- Holds the upper end of a moulded switch rotor, where a drive fork strikes it at every operation.
- Datum: the rotor's upright axis, and the shoulder under its top journal. The journal is 19 mm in diameter and 5 mm long.
- Support: the box's rear wall, a steel sheet 48.5 mm behind the axis, which can be holed to suit.
- A crank shaft crosses 6.5 mm above the journal's end. It is already in place when the bearing is fitted, and so is the rotor.
- The fork turns in a plane 20 mm to the right of the axis. The switch's moulded base begins 18.5 mm below the shoulder, along the rear wall.
- Load: the fork pushes mainly toward or away from the rear wall, at worst with 150 N x 194 mm / 30 mm = 970 N.
- Motion: 55 degrees to and fro, 10,000 operations, indoors.
- Quantity: 2,000 a year.

The push runs mainly toward or away from the rear wall, so the bearing is a 3 mm plate standing square on that wall, loaded along its own plane.

- **Ring, 34 mm wide with a 19.3 mm bore.** The ring's weakest section is beside the bore: (34 - 19.3) x 3 = 44 mm². Even the full 970 N gives only 22 MPa. The ring ends 17 mm from the axis, 3 mm short of the fork.
- **Closed ring, 3 mm thick.** It can be slipped in between the journal's end and the crank shaft, 6.5 mm above, and lowered over the journal. No split or cap is needed.
- **Foot turned upward, 28 mm high.** Turned down, it would run into the switch's base. It has two 5.5 mm holes, 18 mm apart, for M5 screws. These sit low, 12 mm above the plate's underside and 10.5 mm above its middle, because the foot bends across them when the fork pushes away from the wall. The section there is (34 - 2 x 5.5) x 3² / 6 = 34.5 mm³, so 970 N x 10.5 mm / 34.5 mm³ = 295 MPa, and S355 yields at 355 MPa. Holes 8 mm higher would leave 520 MPa. The wall is holed at the same height, and the M5 nuts just clear the foot's bend.

Plain steel on a moulded journal is enough for short swings. S355 is laser cut, bent once and tumbled, which smooths the bore's edges, then zinc plated.

The part in FreeCAD (millimetres):

```python
"""Rotor bearing: it takes the fork's push and the blow at the end of each swing.

Own z is the rotor's axis, and z = 0 is the plate's underside, 1 mm above the journal's shoulder. Own y runs to the rear wall.
"""

from math import radians, sin, cos
import FreeCAD as App
import Part
from FreeCAD import Vector

SHEET, PLATE = 1.5, 3  # the box's wall; this part
PLAY = 0.3
DEPTH = 150
PIVOT = (100, 211)
BEARING_SCREWS = [(133, 205), (151, 205)]  # close above the bend, so that the fork's pull bends the foot less
MIDDLE = 99
FLOOR_Y = DEPTH - SHEET
ROTOR_X = 142
ROTOR_W = FLOOR_Y - PIVOT[0]
ROTOR_D = 19
PIN_DROP = 30
PIN_Z = PIVOT[1] - PIN_DROP - MIDDLE
ROTOR_HEAD = PIN_Z + 11
BEARING_Z = MIDDLE + ROTOR_HEAD + 1


def flange(at, way, wide, high, t, r):
    """A flange that turns up from a sheet on z = 0; its bend begins at `at` and runs out along `way`."""
    y = -wide / 2
    outer = r + t
    s, c = sin(radians(45)), cos(radians(45))
    section = Part.Wire([
        Part.makePolygon([Vector(0, y, t), Vector(-1, y, t), Vector(-1, y, 0), Vector(0, y, 0)]),
        Part.Arc(Vector(0, y, 0), Vector(outer * s, y, outer - outer * c), Vector(outer, y, outer)).toShape(),
        Part.makePolygon([Vector(outer, y, outer), Vector(outer, y, high), Vector(r, y, high), Vector(r, y, outer)]),
        Part.Arc(Vector(r, y, outer), Vector(r * s, y, outer - r * c), Vector(0, y, t)).toShape(),
    ])
    bent = Part.Face(section).extrude(Vector(0, wide, 0))
    place = App.Placement(Vector(*at, 0), App.Rotation(Vector(0, 0, 1), way))
    return bent.transformed(place.toMatrix())


wide, bend = 34, ROTOR_W - 2 * PLATE
outline = Part.Wire([
    Part.Arc(Vector(-wide / 2, 0, 0), Vector(0, -wide / 2, 0), Vector(wide / 2, 0, 0)).toShape(),
    Part.makePolygon([
        Vector(wide / 2, 0, 0),
        Vector(wide / 2, bend, 0),
        Vector(-wide / 2, bend, 0),
        Vector(-wide / 2, 0, 0),
    ]),
])
bearing = Part.Face(outline).extrude(Vector(0, 0, PLATE))
bearing = bearing.cut(Part.makeCylinder((ROTOR_D + PLAY) / 2, PLATE))
bearing = bearing.fuse(flange((0, bend), 90, wide, 28, PLATE, PLATE)).removeSplitter()
for x, z in BEARING_SCREWS:
    at = Vector(x - ROTOR_X, ROTOR_W - PLATE, z - BEARING_Z)
    bearing = bearing.cut(Part.makeCylinder(2.75, PLATE, at, Vector(0, 1, 0)))

result = bearing
Part.show(result)
```
